Needed at 120 a year, this rail ties the front of a wafer inspection machine's steel frame to a rear corner post, once at the left end and once at the right. It fits the 1,136 mm between the front rail's rear face and the post, both 40 mm wide, with its top level with the front rail's, and there it carries a 1.52 mm sheet band, whose 5.5 mm holes lie 318 and 1,068 mm from the front and 8 mm outboard of the rail's centreline. A sloping post, 25 mm square, stands on top, 223 mm from the front and 3.5 mm inboard, and brings down its share of roof and door, for which 300 N is allowed; the surroundings are a clean room.

Left and right band have their screws 8 mm outboard, so the two rails would be mirror images. Turning one end for end doesn't help, since the holes would land at 68 and 818 instead of 318 and 1,068. I drill both rows, 8 mm each side of the centreline: four M5 threads, of which each rail uses two, and one part fits both ends.

It is S235 box section, 40 × 40 × 5, sawn to 1,136, drilled in a jig, welded in and powder coated with the frame. The 5 mm wall gives M5 six turns. With 7.5 mm outside corners the top is flat to 12.5 from the middle, so holes that reach 10.5 stay on the flat.

The weakest section is at the front pair of holes: 300 × 223 × 818 / 1,136 = 48,000 N mm, over 5,300 mm³, is 9 MPa. The ends are welded shut, and the threads vent the tube.

The part in FreeCAD (millimetres):

```python
"""Side waist rail."""

import FreeCAD as App
import Part
from FreeCAD import Vector


def grid(us, vs):
    return [(u, v) for u in us for v in vs]


def pair(half):
    return (-half, half)


WIDTH = 2130
DEPTH = 1280
TUBE = 40
TAPPED_WALL = 5
HALF = TUBE / 2
FRAME_X, FRAME_Y = (52, WIDTH - 52), (62, DEPTH - 42)
FRAME_SPAN = FRAME_Y[1] - FRAME_Y[0] - TUBE
SPAN_Y0 = FRAME_Y[0] + HALF
SIDE_BAND_SCREWS = (400, 1150)
SIDE_BAND_SCREW_X = 44


def prism(half, length, radius):
    """Square bar along y with its long edges rounded."""
    bar = Part.makeBox(2 * half, length, 2 * half, Vector(-half, 0, -half))
    long_edges = [e for e in bar.Edges if e.BoundBox.YLength > length / 2]
    return bar.makeFillet(radius, long_edges)


def tube(length, wall):
    """Box section from the origin along y."""
    outer = prism(HALF, length, 1.5 * wall)
    inner = prism(HALF - wall, length, 0.5 * wall)
    return outer.cut(inner)


rail = tube(FRAME_SPAN, TAPPED_WALL)
for x, y in grid(pair(FRAME_X[0] - SIDE_BAND_SCREW_X), [y - SPAN_Y0 for y in SIDE_BAND_SCREWS]):
    rail = rail.cut(Part.makeCylinder(5 / 2, HALF, Vector(x, y, 0)))

result = rail
Part.show(result)
```
